- Fixed half of a pipette controller's screw-on nose; also leads air from the filter to a hose.
- Datum: nose axis and the collar's lower edge; heights upward, in mm.
- Nose cone: male thread 36 × 1.5, two starts, 4.5 long; its shoulder, 39.4 across, stops on the lower edge.
- Filter: top at 2.4; Luer spigot to 10.4, 3.96 across at its tip.
- Rubber gasket round the spigot: flange top at 4.8, then a sleeve 11.7 across and 3.4 long, to be sealed.
- Band above: underside a 420-radius sphere, 7 up at the axis; opening 15.6 across, slotted 6.6 wide to 14 behind the axis; 1.8 pilot holes 12.5 to each side.
- Hose: 2.5 bore, leaving backward at 12.4.
- Visible outside: part of a ball of 22.3 radius, centred at 10.
- Loads: 20 N upward from the cone; 30 kPa suction or pressure.
- Wiped with 70% ethanol. 20,000 a year.

Three things meet here: a thread opened by hand, an air seal and a hose. Polypropylene suits them, as it resists ethanol and moulds the thread and barb in one piece.

The thread bore is 4.8 mm deep for a 4.5 mm male thread, so the cone's shoulder lands first. The 20 N push then goes through the shoulder and the collar's top into the band, not through the thread.

Air is sealed separately. An 11 mm socket squeezes the gasket's sleeve by 0.35 mm a side. Above it a chimney of 5.2 mm bore clears the spigot's tip by 0.6 mm all round. The 1.2 mm air port starts 1.4 mm above that tip, so the filter cannot cover it. The port leaves through a barb of 3.25 mm, which stretches the 2.5 mm hose.

Two 2.4 mm holes take tapping screws up into the band. In the mould the thread's core unscrews, and two jaws form the barb.

CAD program (CadQuery, mm):

```python
"""Collar. Origin in the ball's centre, 10 above the lower edge; z up the nose axis, x backward."""

from math import sqrt
import cadquery as cq

CLEAR = 2.4
BALL_R = 22.3
DECK_R = 420
DECK_Z = -3
COLLAR_Z = -10
CEILING_Z = -5.2
THREAD_D = 36
COLLAR_SCREWS, SOCKET_R, SOCKET_Z, NOSE_PORT = [(0, -12.5), (0, 12.5)], 5.5, -1.8, (10, 0, 2.4)
CHIMNEY_R = 2.6
CHIMNEY_Z = 3.6
AIR_R = 0.6
SPIGOT_R = 1.4
CREST_D = 3.25


def deck_z(x, y=0, h=0):
    return DECK_Z - DECK_R + sqrt((DECK_R + h) ** 2 - x * x - y * y)


def spigot(tip, length):
    """A barbed hose spigot, from its tip to its root."""
    nose, cone = 1.25, 1.8
    return (
        cq.Workplane("XY", origin=tip)
        .polyline([(0, 0), (0, nose), (-cone, CREST_D / 2), (-cone, SPIGOT_R), (-length, SPIGOT_R), (-length, 0)])
        .close()
        .revolve(360, (0, 0), (1, 0))
    )


rim, hub = deck_z(BALL_R), SOCKET_R + 1.8
edge, foot, seat = (sqrt(BALL_R**2 - rim**2), rim), (20, COLLAR_Z), (hub, deck_z(hub))

collar = (
    cq.Workplane("YZ")
    .moveTo(*seat)
    .radiusArc(edge, DECK_R)
    .radiusArc(foot, BALL_R)
    .lineTo(THREAD_D / 2, COLLAR_Z)
    .lineTo(THREAD_D / 2, CEILING_Z)
    .lineTo(SOCKET_R + 0.04, CEILING_Z)
    .lineTo(SOCKET_R, SOCKET_Z)
    .lineTo(CHIMNEY_R + 0.1, SOCKET_Z)
    .lineTo(CHIMNEY_R, CHIMNEY_Z)
    .lineTo(0, CHIMNEY_Z)
    .lineTo(0, CHIMNEY_Z + 1.5)
    .lineTo(CHIMNEY_R + 1.5, CHIMNEY_Z + 1.5)
    .lineTo(CHIMNEY_R + 1.6, -0.2)
    .lineTo(hub - 0.1, -0.2)
    .close()
    .revolve(360, (0, 0), (0, 1))
)
collar = collar.union(spigot(NOSE_PORT, 6.5))
collar = collar.cut(cq.Workplane("YZ", origin=NOSE_PORT).circle(AIR_R).extrude(-NOSE_PORT[0]))
collar = collar.copyWorkplane(cq.Workplane("XY")).pushPoints(COLLAR_SCREWS).hole(CLEAR)

result = collar
```
